This bush holds the free end of a guide rod in an underwater vehicle's keel, and lets it slide as the welded frame comes out longer or shorter.

Datum: the frame plate's outer face, on the rod's axis; depth counts inward.
- The plate is 12 mm thick, with a 36.3 mm hole and two M6 threads, 29 mm above and below the axis. The bush goes in from outside, after the rod is in place.
- The rod is stainless, 25 mm, with its end at a depth of 18 mm, give or take 3. The end has a 1 mm chamfer.
- A rubber buffer on the rod starts at 34 mm, give or take 3.
- Load: 510 N across the rod, in road shocks.
- Flooded with sea water, never greased.

Make 40 a year.

The bush must pass through the plate and still hold the rod beyond it, so it is a flanged plug. Its 36 mm barrel reaches a depth of 30 mm. That covers 12 mm of rod, or 9 in the worst case. The 1 mm chamfers at the bore's mouth and on the rod's end leave 7 mm of that to bear: 510 / (25 × 7) = 2.9 MPa, easy for acetal. It also stops 1 mm short of the buffer when that stands nearest.

The 25.2 mm bore is blind, with its floor at 10 mm. The rod's end keeps at least 5 mm from it, so the rod never pushes on the frame. The wall round the bore is 5.4 mm.

The flange is 76 mm across and 8 mm thick, to back a large washer under each M6 screw, which spreads its load on the plastic. Acetal runs on stainless in sea water without grease. It is turned from rod, and the two screw holes are drilled in a jig.

CAD program (CadQuery, mm):

```python
"""Rod bush."""

import cadquery as cq

PLATE = 12
TRIM_ROD_D = 25
ROD_BUSH_L = 18

CLEARANCE = {3: 3.4, 4: 4.5, 5: 5.5, 6: 6.6, 8: 9, 10: 11, 12: 13, 16: 17, 20: 21}

ROD_BUSH_R, ROD_BUSH_BOLTS = 18, [(0, -29), (0, 29)]
ROD_FLANGE_R = 38
BUSH_FLANGE = 8


def flanged_bush(flange_r, r, bore, length):
    """It goes through the frame plate from outside, and stands out by `length` beyond it. z = 0 under its flange, on the plate's outer face; z points inward."""
    flange = cq.Workplane("XY").circle(flange_r).extrude(-BUSH_FLANGE).faces("<Z").edges().chamfer(1)
    spigot = (
        cq.Workplane("XY")
        .circle(r)
        .extrude(PLATE + length)
        .faces(">Z")
        .workplane()
        .hole(bore, length + 2)
        .faces(">Z")
        .edges()
        .chamfer(1)
    )
    return flange.union(spigot)


bolt_holes = (
    cq.Workplane("XY", origin=(0, 0, -BUSH_FLANGE))
    .pushPoints(ROD_BUSH_BOLTS)
    .circle(CLEARANCE[6] / 2)
    .extrude(BUSH_FLANGE)
)

result = flanged_bush(ROD_FLANGE_R, ROD_BUSH_R, TRIM_ROD_D + 0.2, ROD_BUSH_L).cut(bolt_holes)
```
